At the rear of a small crawler each rubber track turns round a free-running wheel, and this part is the rim that the track runs on. The track's guide horns leave a lane 18 mm wide. From its inner surface to the lug tips the track is 46 mm thick, and the wheel's axis stands 140 mm above the ground. The wheel sits on an aluminium hub with a 59.9 mm spigot and a flange 96 mm across on one side, which has four M8 threads on a 78 mm circle. The fork that carries the axle has a cross plate 148 mm ahead of the axis. Track tension loads the wheel with 2.3 kN, and with 4.5 kN when a stone is caught, in mud and grit. Two go into each machine, 200 a year.

With the axis at 140 mm and 46 mm of track beneath, the rim's radius has to be 94 mm, so the wheel is 188 mm across. A flat disc is enough, because the horns on either side do the guiding. At 12 mm thick it has 3 mm of room to each horn.

I laser-cut it from S235 and drill the screw holes. The bore is 60.2 mm, so it slips over the spigot, and four 9 mm holes match the hub's threads.

Eight 36 mm windows let mud fall through and save about 0.8 kg. They start where the hub's flange ends, so the clamped area stays whole, and they leave a 10 mm rim. The spokes between them are 14.5 mm wide. If one spoke took the full 4.5 kN, it would see 4,500 / (14.5 x 12) = 26 MPa. Paint will wear off the rim, and plain steel will wear slowly after it; the disc is cheap to change.

The part in build123d (millimetres):

```python
"""Idler wheel."""

from math import cos, radians, sin
from build123d import *

CLEAR = {3: 3.4, 4: 4.5, 5: 5.5, 6: 6.6, 8: 9, 10: 11, 16: 17}  # ISO 273 medium, but fine for M16
IDLER_D = 188
DISC_T = 12
IDLER_HUB_D = 60
IDLER_PCD = 78
CUT = Mode.SUBTRACT


def ring_of(count, pcd, start=0):
    return [(pcd / 2 * cos(radians(start + 360 * k / count)), pcd / 2 * sin(radians(start + 360 * k / count))) for k in range(count)]


IDLER_SCREWS = ring_of(4, IDLER_PCD, 45)

with BuildPart() as p:
    with BuildSketch():
        Circle(IDLER_D / 2)
        Circle(IDLER_HUB_D / 2 + 0.1, mode=CUT)
        with Locations(IDLER_SCREWS):
            Circle(CLEAR[8] / 2, mode=CUT)
        with PolarLocations(66, 8, start_angle=22.5):
            Circle(18, mode=CUT)
    extrude(amount=DISC_T / 2, both=True)

result = p.part
```
